- Keeps road dirt and water out of the open end of a brake's bleed nipple. It holds no pressure.
- Datum: the top face of the nipple's 10 mm hexagon, on which it rests.
- Nipple: neck 6.6 mm across up to 2.5 mm; barb 7.5 mm from 2.5 to 3.5 mm; then a taper to 5.5 mm at the tip, 6.5 mm high.
- A mechanic pulls it off and pushes it back with dirty fingers, for the life of the car.
- Surroundings: salt, traces of glycol brake fluid, -40 to 120 °C.
- Number needed: 50,000 a year.

A cap that snaps over the barb needs no other fastening. EPDM is elastic enough for that and survives brake fluid.

The inner lip is 6.5 mm across, so it stretches 15% over the 7.5 mm barb and then closes lightly on the neck. It is only 0.7 mm long, behind a lead-in that narrows from 8 mm over 1.8 mm. That makes it easy to push on, and lets it strip off the mould's core. Above the lip the cavity is 7.5 mm wide, matching the barb, and 6.5 mm deep, under a 1.5 mm roof.

Outside, a 14.6 mm rim and a 13.6 mm ring stand out from a 12.6 mm waist and give fingers a hold. The cap is compression moulded and parts on the rim.

CAD program (CadQuery, mm):

```python
"""Bleed cap."""

import cadquery as cq

NIPPLE_L = 6.5
NIPPLE_NECK_L = 2.5
BARB_D = 7.5
CAP_L, CAP_RIM_D, CAP_RIM_L, CAP_WAIST_D, CAP_RING_D, CAP_RING_Z, CAP_CROWN_D, CAP_CROWN_R = 8, 14.6, 2, 12.6, 13.6, 5.6, 11.4, 1.2
CAP_LIP_D, CAP_MOUTH_D, CAP_LEAD = 6.5, 8, 1.8  # a short lip behind a long lead-in


def turned(*corners):
    """Solid of revolution about Z, from the corners (diameter, z) of its half section."""
    return cq.Workplane("XZ").polyline([(d / 2, z) for d, z in corners]).close().revolve()


ring = 0.6
cap = (
    turned((0, 0), (CAP_RIM_D, 0), (CAP_RIM_D, CAP_RIM_L), (CAP_WAIST_D, CAP_RIM_L),
           (CAP_WAIST_D, CAP_RING_Z - 2 * ring), (CAP_RING_D, CAP_RING_Z - ring), (CAP_RING_D, CAP_RING_Z + ring),
           (CAP_CROWN_D, CAP_RING_Z + ring), (CAP_CROWN_D, CAP_L), (0, CAP_L))
    .faces(">Z").edges().fillet(CAP_CROWN_R)
    .edges(cq.selectors.RadiusNthSelector(-2)).fillet(ring)  # the ring
    .edges(cq.selectors.RadiusNthSelector(-1)).fillet(0.9)  # the rim
)
cavity = (
    turned((0, 0), (CAP_MOUTH_D, 0), (CAP_LIP_D, CAP_LEAD), (CAP_LIP_D, NIPPLE_NECK_L), (BARB_D, NIPPLE_NECK_L),
           (BARB_D, NIPPLE_L), (0, NIPPLE_L))
    .faces(">Z").edges().fillet(1)
)

result = cap.cut(cavity)
```
